Rain runs down a drone's hull and must not creep in over the rim of the electronics cover below. 120 seals a year.

In mm from the aircraft's centre, x to the side, y to the rear:

- The cover's rim lies between x = 52 and 56 on each side, y = -72 and -69 in front, and y = 89 and 93 behind. Its outer corners have a 5 mm radius.
- The hull's underside is flat up to x = 54.6 (53.7 near the rear corners), then curves away.
- Openings for leads in the hull reach out to x = 52. Drains open ahead of y = -72.4 and behind y = 94, and must stay free.
- Eight M2.5 screws pull the cover up until its pillars meet the hull. The gap at the rim is then 1 mm.
- The cover is opened for service. The seal is glued to its rim and comes off with it. It is vented below, so there is no pressure to hold.

There is only running water to stop, so soft closed-cell foam is enough, and it hardly loads the small screws. The pillars fix the gap at 1 mm. A 1.5 mm sheet is squeezed by a third there, which takes up the unevenness of rim and hull.

The ring is cut by laser in one piece, so it has no joints to leak. It is 3 mm wide all round. Its inner edge at x = 52 stays clear of the lead openings. Its outer edge is at x = 55, 1 mm inside the cover's, because the hull curves away from 54.6 and foam further out would hardly be squeezed: at x = 56 the gap is already 1.4 mm. In front and behind it ends with the cover, at y = -72 and 93, and leaves the drains open.

CAD program (build123d, mm):

```python
"""Belly gasket. Closed-cell foam against rain that runs down the hull, drawn unsqueezed. The belly is vented below and behind."""

from build123d import *

BELLY_FRONT = -72
BELLY_REAR = 93
BELLY_TOP_X = 56
BELLY_EDGE_R = 4
GASKET_T = 1.5
GASKET_W = 4


def plan(z, half, front, rear, radius):
    with BuildSketch(Plane.XY.offset(z)) as outline:
        with Locations((0, (front + rear) / 2)):
            RectangleRounded(2 * half, rear - front, radius)
    return outline.sketch


with BuildPart() as gasket:
    extrude(plan(0, BELLY_TOP_X - 1, BELLY_FRONT, BELLY_REAR, BELLY_EDGE_R + 1), amount=GASKET_T)
    extrude(plan(0, BELLY_TOP_X - GASKET_W, BELLY_FRONT + GASKET_W - 1, BELLY_REAR - GASKET_W + 1, 2), amount=GASKET_T, mode=Mode.SUBTRACT)

result = gasket.part
```
